Each driven wheel of a light indoor robot car has a rigid rim 8 mm wide, 57.0 mm in diameter at its inner edge and 56.7 mm at the outer one, and needs a tread that grips tables and school floors and brings the axle 31.5 mm above the ground. The wheel carries about 1.5 N, is driven with up to 0.067 N m, and turns with its middle plane 9 mm from the car's side wall; the tread must go on by hand, without glue, and must not creep or walk off sideways. The yearly need is 2,000.

Grip and hand fitting both ask for a soft, stretchy material, so this is TPE. The mould parts at the crown, and the core's ring forms the inner groove; the soft part is stripped off it.

The groove is 55.8 mm across, so it sits on the 57 mm rim with about 2% of stretch. With an assumed modulus of 4 MPa and 23 mm² of tread, that is 2.0 N of hoop tension and 12 N of pressure round the rim. At a friction of 0.5 it holds about 0.17 N m, two and a half times the drive's torque; a test has to confirm it.

Lips 3 mm thick reach down both sides of the rim and stop it from walking off. The whole is 14 mm wide, which leaves 2 mm to the wall. The crown is 62 mm across and falls to 57.8 mm at the shoulders, so the car rolls on the middle and turns easily.

Those are the sizes as moulded. The rim pushes the tread out by about 0.5 mm, from a crown radius of 31.0 mm to 31.5 mm, and the load flattens it by only about 0.1 mm, so the axle rides within about 0.1 mm of its height. A crown moulded at 31.5 mm would carry it about 0.4 mm too high. The crown therefore has a size of its own, CROWN_R, apart from the axle's height in the car.

The part in CadQuery (millimetres):

```python
"""Tyre."""

import cadquery as cq

CROWN_R, TYRE_W, TYRE_SHOULDER_R, TYRE_LIP_R = 31, 14, 28.9, 26  # as moulded; the rim stretches the crown to 31.5
RIM_R, RIM_W, TYRE_STRETCH = 28.5, 8, 0.6

side, groove = TYRE_W / 2, RIM_W / 2
section = (
    cq.Sketch()
    .arc((TYRE_SHOULDER_R, -side), (CROWN_R, 0), (TYRE_SHOULDER_R, side))
    .segment((TYRE_SHOULDER_R, side), (TYRE_LIP_R, side))
    .segment((TYRE_LIP_R - 0.3, groove))
    .segment((RIM_R - TYRE_STRETCH, groove))
    .segment((RIM_R - TYRE_STRETCH, -groove))
    .segment((TYRE_LIP_R - 0.3, -groove))
    .segment((TYRE_LIP_R, -side))
    .segment((TYRE_SHOULDER_R, -side))
    .assemble()
    .vertices(">Y or <Y")
    .fillet(0.8)
)
tyre = cq.Workplane("XZ").placeSketch(section).revolve(360, (0, 0, 0), (0, 1, 0))

result = tyre
```
